In a gas valve a flat nickel-alloy disc, 0.25 mm thick and 20.9 mm across, closes the gas space. Its rim must seal helium-tight, metal on metal, against a lapped ledge. A ring is needed to press it there.

Measured up from the ledge, on the valve's axis:
- ledge 18.8 to 21 mm across, at the foot of a 21 mm bore;
- a flange with a 14.5 mm hole presses from above, its face at 2.25 mm;
- clamp force about 10 kN, without rotation;
- seal pressure about half the disc's yield of 1,100 MPa;
- inside the rim the disc must flex freely, its middle moving between 0.12 and 0.08 mm below the ledge;
- a 12.5 mm tube foot moves through the middle.

The ring stays out of the gas. Yearly need: 1,500.

Force and pressure fix the contact area: 10 kN at 550 MPa is 18.2 mm². On a circle near 19.5 mm that is a land 0.3 mm wide, so the ring bears from 19.2 to 19.8 mm, wholly over the ledge.

A land this narrow must not flatten before the disc beds in. The ring is therefore 17-4PH, turned, hardened to 42 HRC and then lapped.

From the land the underside slopes away both ways: 0.2 mm up towards the outer edge, and 0.5 mm up towards the bore, which leaves the disc free to bend. The outside is 20.9 mm, 0.05 mm clear of the bore all round. The 14.5 mm hole matches the flange above and leaves 1 mm round the tube's foot. Its 2 mm height fills the space between disc and flange.

CAD program (CadQuery, mm):

```python
"""Clamp ring. Its hard, narrow land beds the disc's rim into the lapped ledge: 550 MPa, under the clamp force of 10 kN.

Drawn upright; z = 0 is the land's face, on top of the disc and so 0.25 mm above the ledge."""

import cadquery as cq

EDGE = 0.2
DISC_D = 20.9
RING_T, RING_BORE, RING_RELIEF, LAND_BORE, LAND_D = 2, 14.5, 0.5, 19.2, 19.8


ring = (
    cq.Workplane("XZ")
    .polyline([(LAND_BORE / 2, 0), (LAND_D / 2, 0), (DISC_D / 2, EDGE), (DISC_D / 2, RING_T),
               (RING_BORE / 2, RING_T), (RING_BORE / 2, RING_RELIEF)])
    .close()
    .revolve(360, (0, 0, 0), (0, 1, 0))
)

result = ring
```
